A battery door on a drone must keep out hose spray after many openings. Design its seal. Datum: the door's lower left corner, seen from the front, in mm.

- The door is flat, 137 wide and 284 high; the seal stays on it.
- It closes on a wall panel whose opening runs from x = 13 to 124 and up to y = 265, with 8 mm upper corners.
- Below the opening there is only the edge of the bay's floor, from y = 3 to 5. The seal must bear on that too.
- Four screws at x = 7 and 130, y = 49.5 and 239.5, pass through 7 mm round spacers, which hold the door 2 mm off the panel.
- A battery stop on the door reaches into the opening at x = 20 to 117, y = 44 to 55; keep clear of it.
- The thin door must not bow between screws.
- 60 a year.

The 2 mm gap is fixed by the spacers, so thickness decides the squeeze. Closed-cell foam 3 mm thick is pressed by a third: enough to close on an uneven panel, yet soft enough not to bow the door. Closed cells do not soak up water.

The seal is a one-piece frame with no joints to leak. Outside it follows the door; inside it follows the opening at x = 13 to 124 and y = 265. Along the bottom it ends at y = 8, which puts an 8 mm strip across the floor's 2 mm edge and leaves 3 mm above and below for error.

Four 7 mm holes fit round the spacers. At least 2.5 mm of foam remains on the inner side of each, so the water line runs unbroken past the screws.

Foam sheet is simply cut through to this outline, then bonded to the door.

The model, in build123d:

```python
"""Door gasket, seen from the front. The origin is the middle of the wall panel, so the door's lower left corner lies at x = 33, y = -144.5; the face at z = 3 is bonded to the door."""

from functools import cache
from build123d import *

RAIL_Z = 587
SADDLE_H = 16
BAY_W = 340
BAY_TOP = 886
PANEL_T = 2
FLOOR_T = 2
FLOOR_Z = RAIL_Z + SADDLE_H
WALL_LOW, WALL_TOP = FLOOR_Z + FLOOR_T, BAY_TOP - PANEL_T
WALL_Z, WALL_H = (WALL_LOW + WALL_TOP) / 2, WALL_TOP - WALL_LOW
POST = 10
POST_X = BAY_W / 2 - PANEL_T - POST / 2
MID_X = 40
END_SCREW = 95
DOOR_FROM, HATCH = 33, (46, 157, 865)  # battery opening: from, to, top
DOOR_LAP = 3
DOOR_GASKET_T = 3
DOOR_SPACER_D = 7


def pad(x, y, radius=0, mode=Mode.ADD):
    """A rectangle between two x and two y."""
    with Locations((sum(x) / 2, sum(y) / 2)):
        if radius:
            RectangleRounded(abs(x[1] - x[0]), abs(y[1] - y[0]), radius, mode=mode)
        else:
            Rectangle(abs(x[1] - x[0]), abs(y[1] - y[0]), mode=mode)


def both(half):
    return (-half, half)


def holes(points, d):
    with Locations(*points):
        Circle(d / 2, mode=Mode.SUBTRACT)


def screw_rows(across, height):
    return [(x, z) for x in across for z in both(height)]


DOOR_SCREWS = screw_rows((MID_X, POST_X), END_SCREW)
DOOR_SIZE = ((DOOR_FROM, BAY_W / 2), (FLOOR_Z - DOOR_LAP - WALL_Z, WALL_H / 2))


@cache
def make_door_gasket():  # it bears on the front panel and on the floor's edge
    with BuildPart() as gasket:
        with BuildSketch():
            pad(*DOOR_SIZE, 2)
            pad(HATCH[:2], (WALL_LOW + DOOR_LAP - WALL_Z, HATCH[2] - WALL_Z), 8, Mode.SUBTRACT)
            holes(DOOR_SCREWS, DOOR_SPACER_D)
        extrude(amount=DOOR_GASKET_T)
    return gasket.part


result = make_door_gasket()
```
